The front of a driverless tractor has a shelf in each corner: one carries a safety scanner on top, the other a floor-tag reader underneath. One design should serve both sides. x is from the tractor's centre line, y from the bulkhead that the shelf is welded to.

- Scanner: middle at (197, 170), four M4 screws from below on a pattern of 56 (x) by 66 (y).
- Tag reader: two M4 screws from below at (103, 117) and (181, 117). Its cable rises through the shelf at about (142, 41).
- Cover: M5 screws from above at (62, 37), (62, 197) and (136, 199).
- Inside of the cover: x 45.5 to 239, y up to 214.
- A stray push of 200 N at the outer edge must not bend it.
- 80 a year.

Turned over, a flat plate becomes its own opposite hand. So there is no flange or bend, and every hole goes right through and works from either face.

The plate is 182 x 210 mm and stays inside the cover all round. The scanner's four holes are 4.5 mm clearance holes, as its threads are in its own body. Reader and cover screw into M4 and M5 threads in the shelf.

A window of 126 x 84 mm lets the reader's cable up. It also leaves only two strips of 28 mm to carry the load, and they set the thickness. The weakest section is at the M5 hole in one strip: with 6 mm plate, 23 x 6² / 6 = 138 mm³. 200 N at the middle of the outer edge puts 100 N on each strip, and gives about 100 x 173 / 138 = 125 MPa there. A push at the corner is worse. It is 91 mm off the middle, and the strips' middles are 154 mm apart, so its twist adds 200 x 91 / 154 = 118 N to the nearer strip. Held at both ends of its 84 mm, that strip gets 118 x 42 = 4,960 N mm more at its ends, and 118 x 20 = 2,360 N mm more at the hole, 20 mm from its middle. That makes (17,300 + 2,360) / 138 = 142 MPa at the hole. At the end by the bulkhead, 195 mm from the outer edge, the full 28 mm has 168 mm³ and gets (19,500 + 4,960) / 168 = 146 MPa. That is about 62% of the 235 MPa at which S235 yields, so the shelf doesn't stay bent. The window's corners have an 8 mm radius.

It is laser-cut; the small holes are drilled and tapped in a jig.

The part in OpenSCAD (millimetres):

```openscad
// Scanner shelf. Of the front nose. On the right it carries a scanner. Turned over, on the left, it has the tag reader under it, with no steel beside its coil.
// Here y runs from the tractor's middle, so the bulkhead's face is at y = 643; z = 0 is the middle of the plate's thickness.

$fn = 96;

CLEAR_4 = 4.5;
BODY_END = 643;
SHELF_T = 6;
SHELF_X = 52;
SHELF_WINDOW = [80, 206, 658, 742];
COVER_SCREWS = [[62, 680], [62, 840], [136, 842]];
SCANNER_AT = [197, 813];
SCANNER_HOLES = [56, 66];
EAR = 7;
PAD_AT = [142, 760];
TAG = [64, 40, 30];
SIGNS = [-1, 1];

x0 = SHELF_X;
x1 = 234;
end = 853;

module box(x0, x1, y0, y1, r) {
    offset(r) offset(delta = -r)
        translate([x0, y0]) square([x1 - x0, y1 - y0]);
}

module holes(points, d) {
    for (c = points) translate(c) circle(d = d);
}

function corners(w, h) = [for (i = SIGNS, j = SIGNS) [i * w / 2, j * h / 2]];

function ear_screws(c, length) = [for (s = SIGNS) [c[0] + s * (length / 2 + EAR), c[1]]];

SCANNER_SCREWS = [for (c = corners(SCANNER_HOLES[0], SCANNER_HOLES[1])) SCANNER_AT + c];

linear_extrude(SHELF_T, center = true)
    difference() {
        box(x0, x1, BODY_END, end, 2);
        holes(SCANNER_SCREWS, CLEAR_4);
        holes(ear_screws(PAD_AT, TAG[0]), 4);
        holes(COVER_SCREWS, 5);
        box(SHELF_WINDOW[0], SHELF_WINDOW[1], SHELF_WINDOW[2], SHELF_WINDOW[3], 8);
    }
```
